The box-shaped boom of a loader ends at its swing axis, and this piece closes that end. Top and bottom plates lie 488 mm apart and end in half circles of 98 mm radius round the axis. Two side plates, 4 mm thick with outer faces 180 mm apart, stop in the plane of the axis. On the inside of the top and bottom plates sit bearing pads, 160 mm in diameter and centred on the axis. Up to 8.5 kN of weight enters the top plate there. The boom turns 60° each way close to its carriage, so nothing may stand out past the half circles. All neighbours are weldable steel. Yearly need: 60.

A flat end plate would put corners outside the half circles, so I roll the closure to a half round about the swing axis. Its outside radius is 90 mm, which meets the side plates edge to edge and leaves an 8 mm ledge on the top and bottom plates for a fillet weld all round. Inside, 86 mm of radius clears the pads by 6 mm.

I take 4 mm S355, the same thickness as the side plates, so the upright seams are plain butt welds. Even if the shell carried the 8.5 kN alone, its 276 mm of developed length would see about 8 MPa.

The blank is a laser-cut rectangle 488 mm high, with no holes, and goes once through the rolls. A half round also stays stiff between the two plates without a rib.

CAD program (CadQuery, mm):

```python
"""Root shell."""

import cadquery as cq

BOOM_W = 180
BOOM_Z = 1700
BOOM_TOP_Z = 2200
CHORD_T = 6
WEB_T = 4
WEB_H = BOOM_TOP_Z - BOOM_Z - 2 * CHORD_T


result = (
    cq.Workplane("XY")
    .circle(BOOM_W / 2)
    .circle(BOOM_W / 2 - WEB_T)
    .extrude(WEB_H)
    .cut(cq.Workplane("XY").box(BOOM_W, 2 * BOOM_W, WEB_H, centered=(False, True, False)))
)
```
